Design the support that holds a cart's thin outer skirt to its frame posts. Each post is a 25 mm square tube. The skirt's inner face lies parallel to the post's outboard side, 88.5 mm further out. The skirt is 1.5 mm steel with 5.5 mm holes for M4 x 8 screws, put in from outside. The screw's axis lies 28 mm from the post's forward or rear side, to which the support is welded.

At four of the ten places a second skirt panel begins 43 mm from that same side, and its edge needs backing. Some supports sit one above another at 70 mm centres. Knocks are taken elsewhere; allow for a hand pulling with 100 N at the screw. Skirts come off for service. Quantity is 1,500 a year, indoors.

One bent angle can reach the skirt and offer it a flat face, so this is 4 mm S235, laser-cut, with a single bend. It is 30 mm high, which leaves 40 mm between stacked ones.

The web is 113.5 mm long: 25 mm lies along the post's side for welding, and 88.5 mm reaches out to the skirt. The flange is 52 mm long, so it passes the seam and backs the second panel's edge by about 9 mm. One shape thus serves all ten places.

A 100 N pull, 28 mm from the corner, gives 2.8 N m on a section of 30 x 4² / 6 = 80 mm³, or 35 MPa. The 4 mm flange takes the M4 thread directly. That hole is drilled and tapped in the frame's jig after welding, so weld distortion doesn't move it.

The part in CadQuery (millimetres):

```python
"""Skirt stay. x runs outward from the post's inboard side, y from the side of the post that the web is welded to; z = 0 is mid-height."""

import cadquery as cq

PLATE = 4  # sheet thickness
WIDTH = 580
SKIRT_T = 1.5
TUBE = 25
RAIL_X = 187.5
FRAME_INSIDE = RAIL_X - TUBE / 2
STAY_H = 30
STAY_FLANGE = 52
STAY_HOLE = 28
STAY_REACH = WIDTH / 2 - SKIRT_T - FRAME_INSIDE

stay = (
    cq.Workplane("XY")
    .polyline([
        (0, 0),
        (STAY_REACH, 0),
        (STAY_REACH, STAY_FLANGE),
        (STAY_REACH - PLATE, STAY_FLANGE),
        (STAY_REACH - PLATE, PLATE),
        (0, PLATE),
    ])
    .close()
    .extrude(STAY_H / 2, both=True)
    .edges(cq.selectors.NearestToPointSelector((STAY_REACH - PLATE, PLATE, 0)))
    .fillet(PLATE)
    .edges(cq.selectors.NearestToPointSelector((STAY_REACH, 0, 0)))
    .fillet(2 * PLATE)
    .faces(">X")
    .workplane(origin=(STAY_REACH, STAY_HOLE, 0))
    .hole(4)  # M4
)

result = stay
```
